The fixed end of a way bellows on a machining slide has to be held to an end plate, and must come off together with the bellows when that wears out. Take the plate's top rear edge as datum. The plate is 210 mm wide and 20 thick, with three M4 threads in its top, 9 mm ahead of the edge, at the middle and at ±70 mm. The bellows ends in an arch-shaped collar, a band 12 mm wide. It is 193 mm across, reaches 17 above the datum and 14 below it, and faces the plate's rear. Chips and coolant fall on it, and the only load is the folding of the fabric. Quantity: 60 a year.

The frame has to back the collar all along its arch and reach the screws on top of the plate. One piece of 2 mm DC01 does both, cut by laser, bent once and powder coated against coolant.

The upright part follows the collar: 193 mm wide, with legs 13.5 mm wide behind the 12 mm band, so the bellows can be glued on over its full width. The sheet inside the arch would be scrap. I bend it forward instead as a strip, 162 mm wide, which lies on the plate and takes three M4 screws from above. Two 2 mm slots free the strip from the legs, so the bend does not tear at its ends.

The strip stops 3 mm short of the plate's front. With the screws on top, the bellows can be changed without taking the end plate off.

The part in build123d (millimetres):

```python
"""Front bellows frame. Origin: the face toward the bellows, level with the top of the end plate. The strip is bent out of its window."""

from build123d import *

CLEARANCE = {4: 4.5, 5: 5.5, 6: 6.6, 8: 9, 10: 11}
SHEET, BEND_R = 2, 2
BEND_OUT = SHEET + BEND_R
RELIEF = 2
UP = (0, 0, 1)
FORE = (1, 0, 0)
PLATE_T = 20
PLATE_H = 70
STRIP_SCREW_X, STRIP_SCREW_YS = -11, (-70, 0, 70)
BASE_X = -PLATE_T
BELLOWS_W = 193
BELLOWS_TOP = 87
BELLOWS_BOTTOM = 56
BELLOWS_X = BASE_X - SHEET
STRIP_W, STRIP_END = 162, -3
TAB_R = 3
ON_END = (Align.CENTER, Align.CENTER, Align.MIN)


def toward(place, way):
    """A place whose z axis points along way."""
    return Plane(origin=place, z_dir=way).location


def outline(corners, plane=Plane.XY):
    """A sketch through corners (u, v) or (u, v, radius)."""
    with BuildSketch(plane) as sketch:
        Polygon(*[corner[:2] for corner in corners], align=None)
        for u, v, *radius in corners:
            if radius:
                fillet(sketch.vertices().sort_by_distance((u, v, 0))[0], radius[0])
    return sketch.sketch


def mirrored(half):
    """A whole outline from its half on the +u side."""
    return half + [(-u, *rest) for u, *rest in reversed(half)]


def pierce(d, places, way, depth):
    with Locations(*[toward(place, way) for place in places]):
        Cylinder(d / 2, depth, align=ON_END, mode=Mode.SUBTRACT)


def angle_section(u, v):
    """A bent sheet's section: outer corner at the origin, legs to u and to v."""
    a, b = SHEET * u / abs(u), SHEET * v / abs(v)
    return [(0, 0, BEND_OUT), (u, 0), (u, b), (a, b, BEND_R), (a, v), (0, v)]


GUARD_CORNER = BEND_OUT + 1  # top of the slots beside the strip, 1 mm past the bend
STRIP_L = STRIP_END - BELLOWS_X

top, foot, leg = BELLOWS_TOP - PLATE_H, BELLOWS_BOTTOM - PLATE_H, STRIP_W / 2 + RELIEF
frame_outline = mirrored([(leg, GUARD_CORNER), (leg, foot), (BELLOWS_W / 2, foot), (BELLOWS_W / 2, top)])
plan = [(-1, -STRIP_W / 2), (STRIP_L, -STRIP_W / 2, TAB_R), (STRIP_L, STRIP_W / 2, TAB_R), (-1, STRIP_W / 2)]
with BuildPart() as frame:
    extrude(outline(angle_section(STRIP_L, top), Plane.XZ), STRIP_W / 2, both=True)
    extrude(outline(plan), top, dir=UP, mode=Mode.INTERSECT)
    extrude(outline(frame_outline, Plane.YZ), SHEET, dir=FORE)
    pierce(CLEARANCE[4], [(STRIP_SCREW_X - BELLOWS_X, y, 0) for y in STRIP_SCREW_YS], UP, SHEET)

result = frame.part
```
